When our air slide closes, its front plate runs toward the fixed body and needs a soft stop between them. One per slide, 4,000 a year.

Measured from the plate's rear face, the closed gap is 2.0 mm. The plate has a hole for the stop: 3.5 mm wide for the first 4 mm, then 6 mm wide to the front face at 8. Nothing may stand out at the front, where tools are mounted. On the body, the stop lands between two cylinder mouths, where a circle of 7.7 mm is solid.

It has to absorb 0.055 J while the air still pushes with 119 N, every few seconds, two shifts a day. It should be replaceable without taking the plate off its screws.

A hard stop would ring and load the guide, so this one is an elastomer: TPU, which stands repeated knocks and can be moulded with its own fixing. The button is 7 mm across, nearly all that the solid land allows, and 2 mm thick to set the gap. Its striking edge is rounded 0.5 mm.

I estimate that it gives 0.56 mm: 2 x (0.055 + 119 x 0.00056) / 0.00056 = 430 N, or 11 MPa over the button. That and its life need a test.

A 3.5 mm stem fills the narrow hole, and a 4.3 mm barb snaps out behind it. The barb is 2 mm long and tapers to 2.9 mm, so it starts easily and ends 2 mm below the front face. The mould parts along the axis, because the barb would lock in one that opened endways.

The model, in build123d:

```python
"""End bumper."""

from build123d import *

LEAD = 0.3  # lead-in chamfer
GAP = 2
WEB_T = 4
BUTTON_D = 7
BUTTON_STEM = 3.5
BUTTON_BARB = 4.3
BUTTON_BARB_L = 2
BASE = (Align.CENTER, Align.CENTER, Align.MIN)
HANG = (Align.CENTER, Align.CENTER, Align.MAX)

with BuildPart() as bumper:
    Cylinder(BUTTON_D / 2, GAP, align=HANG)
    fillet(bumper.edges().sort_by(Axis.Z)[0], 0.5)
    Cylinder(BUTTON_STEM / 2, WEB_T, align=BASE)
    with Locations((0, 0, WEB_T)):
        Cone(BUTTON_BARB / 2, BUTTON_STEM / 2 - LEAD, BUTTON_BARB_L, align=BASE)

result = bumper.part
```
